At a robot's elbow a hub turns on two ball bearings of 17 × 26 × 5 mm over a fixed 17 mm post, and this part keeps their inner rings apart, so that a nut on the post can clamp them hard and still leave a preload of 70 to 300 N. The outer rings rest against shoulders in the hub 22.5 mm apart, with a 23 mm bore between them. The inner rings measure 19.9 mm outside, and pressed together with 120 N they stand about 22.4 mm apart, a gap that differs from hub to hub and must be matched within 0.003 mm; the joint is greased for life, and 600 are needed a year.

No turned length would hold 0.003 mm against a gap that varies with each hub. I therefore make the spacer as a sleeve that is finished to suit. It is turned from 303 stainless bar with 0.15 mm of stock on each end. The ends are then ground parallel to the gap measured in its own hub, nominally 22.4 mm. Hub, bearings and spacer stay together from then on.

The 17.1 mm bore slides over the post. The outside is 19.5 mm, so the sleeve bears only on the inner rings and clears the turning hub by 1.75 mm. A 0.3 mm chamfer at each end of the bore still leaves a flat land 0.9 mm wide. Stainless steel needs no coating, which would upset the ground length.

CAD program (build123d, mm):

```python
"""Elbow spacer."""

from build123d import *

BEARING_W = 5
ELBOW_HUB_H = 32.5


def half_section(corners):
    """The half section of a round piece in the XZ plane, from corners (diameter, z) or (diameter, z, chamfer)."""
    with BuildSketch(Plane.XZ) as shape:
        Polygon(*turned_points(corners), align=None)
    return shape.sketch


def turned_points(corners):
    spots, points = [Vector(c[0] / 2, c[1]) for c in corners], []
    for k, (corner, here) in enumerate(zip(corners, spots)):
        if len(corner) == 2:
            points.append(here)
        else:
            points += [here + (spots[n % len(spots)] - here).normalized() * corner[2] for n in (k - 1, k + 1)]
    return [(p.X, p.Y) for p in points]


def spacer_length(hub_height):
    """Shorter than the hub's shoulder by the two bearings' axial play. Each spacer is ground to suit its own hub and bearings, and stays with them:
    within 0.003 of the gap between the inner rings while these are pressed together with 120 N."""
    return hub_height - 2 * BEARING_W - 0.1


def spacer_section(hub_height, stock=0):
    top = spacer_length(hub_height) + stock
    return [(17.1, -stock, 0.3 + stock), (19.5, -stock), (19.5, top), (17.1, top, 0.3 + stock)]


hub_height = ELBOW_HUB_H

with BuildPart() as part:
    revolve(half_section(spacer_section(hub_height)), Axis.Z)

result = part.part
```
